The eye of a ripper's hydraulic cylinder sits on a 5 mm dowel pin between two links, and has to stay in the middle of it. The eye is 6 mm thick and 10 mm across; the links' inner faces are 18.6 mm to each side of the eye's centre. One of these parts goes on the pin on each side. The eye turns as the ripper moves, so it must not be pinched, but it should not wander more than 1 mm off centre. The spacers carry only stray side forces, in damp soil. That makes 100 a year.

A plain sleeve on the pin is enough, sawn from brass tube so that it will not rust onto the pin. Between eye and link there are 18.6 - 3 = 15.6 mm; I make the sleeve 15 mm long, which leaves 0.6 mm on each side. The eye can then turn freely and still stays within the allowed 1 mm. The bore is 5.2 mm, loose enough to slide over the dowel during assembly. An outside of 7 mm gives a 0.9 mm wall and keeps the sleeve's end well inside the eye's 10 mm face.

The part in CadQuery (millimetres):

```python
"""Lever spacer. Keeps the ripper cylinder's eye in the middle of its pin."""

import cadquery as cq

PLAY = 0.2
SIDE_PLAY = 0.4
EYE_THICK = 6
EYE_PIN = 5
LINK_T = 5
CHEEK_Y = 24


def make_ring(inner, outer, length):
    """Bushes, washers, seals, bearing rings and sawn tubes."""
    return cq.Workplane("XY").circle(outer / 2).circle(inner / 2).extrude(length)


LINK_IN = CHEEK_Y - SIDE_PLAY - LINK_T
reach = LINK_IN

result = make_ring(EYE_PIN + 0.2, EYE_PIN + 2, reach - EYE_THICK / 2 - PLAY - SIDE_PLAY)
```
